A plastic cover closes an opening in a cast robot link, and something must seal the joint to IP65.

The casting's rim is flat, milled and unpainted: about 290 × 200 mm outside and 270 × 185 mm inside, a rounded shape. The cover's edge is a wall 2.5 mm thick that follows the outer contour. When its two screws are tight, that edge stands 1.3 mm off the rim. The screws sit near the middle, so they press the long ends only lightly. Four small ribs on the cover reach down just inside the opening.

Temperatures run from 0 to 50 °C. The cover comes off for service, and the seal must not fall into the arm. 500 a year.

Two screws give little force round so long an edge, so the seal must be soft. I choose closed-cell EPDM foam: it yields easily and does not soak up water as open foam would.

It is 2 mm thick. In the 1.3 mm gap it is squeezed by 35%, enough to follow small errors of the cover.

The foam fills nearly the whole width of the rim, from the outer contour to the edge of the opening. Only at the long ends, where the outside slopes in above the rim, does it stop about 1 mm short, so that it hardly stands out past the cover's edge. That gives the adhesive on its back a large area, so the gasket stays on the casting when the cover is lifted, and its inner edge leaves the opening free for the ribs.

A flat shape in soft sheet is cut on a steel-rule die, which is cheap enough for 500 a year.

The part in FreeCAD (millimetres):

```python
"""Shoulder gasket."""

import math
import FreeCAD as App
import Part
from FreeCAD import Vector

# Shoulder
RX, RY = 105, 105
X, Y = 150, 150
FULL = 2.7
WALL = 7
SLANT = 45
LIFT = 3
SHIFT = 0
ROUND, CHEEKS = math.sqrt(0.5), 0.27  # fullness of a circle's quarter; scales what is added to it on either side of the bend's middle
GASKET = 2


def polar(r, angle):
    return r * math.cos(math.radians(angle)), r * math.sin(math.radians(angle))


def oval(inner, outer, across, back=ROUND, front=ROUND):
    """Four conic quarters through two opposite points, reaching across to each side."""
    middle = (inner + outer) * 0.5
    quarters = [((inner, inner + across, middle + across), front), ((middle + across, outer + across, outer), back),
                ((outer, outer - across, middle - across), back), ((middle - across, inner - across, inner), front)]
    edges = []
    for points, full in quarters:
        curve = Part.BezierCurve()
        curve.setPoles(list(points))
        curve.setWeight(2, full)
        edges.append(curve.toShape())
    return Part.Wire(edges)


def bend_section(t, wall=0):
    """The section at t, from 0 on the X leg to 1 on the Y leg, wall inside the skin."""
    rx, ry, grown = RX - wall, RY - wall, min(t / 0.625, 1)
    outer = Vector((X + ry) * (1 - t) ** FULL - ry, (Y + rx) * t ** FULL - rx, 0)
    inner = Vector((X - ry) * (1 - t) ** 2 + ry, (Y - rx) * t ** 2 + rx, 0)
    half = rx + (ry - rx) * grown ** 2 * (3 - 2 * grown)
    cheek = CHEEKS * (math.sin(2 * math.pi * t) * math.sin(math.pi * t)) ** 2
    return oval(inner, outer, Vector(0, 0, half), ROUND + cheek)


def bend_body(wall):
    return Part.makeLoft([bend_section(k / 16, wall) for k in range(17)], True, False, False, 8)


def cover_frame():
    along, out = Vector(*polar(1, -SLANT), 0), Vector(*polar(1, 270 - SLANT), 0)
    return App.Placement(out * LIFT + along * SHIFT, App.Rotation(along, out.cross(along), out, "ZXY"))


def dome_face(wall, z):
    """The flat cut through a bend's skin at a height over its rim."""
    body = bend_body(wall).transformed(cover_frame().inverse().toMatrix())
    plane = Part.makePlane(4 * RY, 3 * RY, Vector(-2 * RY, -1.5 * RY, z))
    return plane.common(body).Faces[0]


outer = dome_face(0, GASKET / 2).translated(Vector(0, 0, -GASKET / 2))
opening = dome_face(WALL, 0)  # The inner edge of the casting's rim.

piece = outer.extrude(Vector(0, 0, GASKET)).cut(opening.extrude(Vector(0, 0, GASKET)))

result = piece
Part.show(result)
```
